This shaft turns two of a tube magazine's four carrying chains in step. From its driven end, a universal joint with a 40 mm bore takes 70 mm of it and a 12 mm cross pin at 35 mm; 40 mm bore bearings with set screws sit at 1,229, 1,395, 2,979 and 3,145 mm, the last one's ring ending at 3,175 mm, and sprockets with 40 mm clamping bushes run at 1,312 and 3,062 mm. It carries 120 Nm in normal work and 350 Nm in a jam, turns at about 18 rpm, must draw out endwise, and is needed 120 times a year.

Everything on this shaft has a 40 mm bore and must slide on from an end, so one plain diameter serves throughout. Bright C45 bar to h9 suits set-screw bearings at this low speed and needs no turning. It is sawn to 3,257 mm, which leaves 82 mm beyond the last bearing ring.

The sprockets clamp by friction, so there are no keyways and each can be set in phase with its chain. The only cross hole is 12 mm, drilled in a jig 35 mm from the driven end.

That hole is the weakest section in torsion. It cuts the modulus from 12,570 to about 9,400 mm³, so a jam gives 350,000 / 9,400 = 37 MPa. Between the two sprockets, 60 Nm twists the shaft by only 0.3 degrees.

Both ends have 0.5 mm chamfers to enter the bearings, and the bar is polished and oiled.

The model, in OpenSCAD:

```openscad
// Long line shaft.

$fn = 96;

LEAD_CHAMFER = 0.5;
SHAFT_D = 40;
SHAFT_X = [-2650, 2665];
JOINT_X = -657;
LINE_JOINT = [75, 270, 70, 12];  // outside, length, depth of each bore, cross pin
eps = 1;

function joint_gap(joint) = joint[1] / 2 - joint[2];
function joint_pin_at(joint) = (joint[1] - joint[2]) / 2;

d = SHAFT_D;
span = [JOINT_X + joint_gap(LINE_JOINT), SHAFT_X[1]];
pin = LINE_JOINT[3];
pin_x = JOINT_X + joint_pin_at(LINE_JOINT);

module chamfered_shaft(d, length, c) {
    rotate_extrude()
        polygon([
            [0, 0],
            [d / 2 - c, 0],
            [d / 2, c],
            [d / 2, length - c],
            [d / 2 - c, length],
            [0, length]
        ]);
}

difference() {
    chamfered_shaft(d, span[1] - span[0], LEAD_CHAMFER);
    translate([0, 0, pin_x - span[0]])
        rotate([90, 0, 0])
            cylinder(d = pin, h = d + 2 * eps, center = true);
}
```
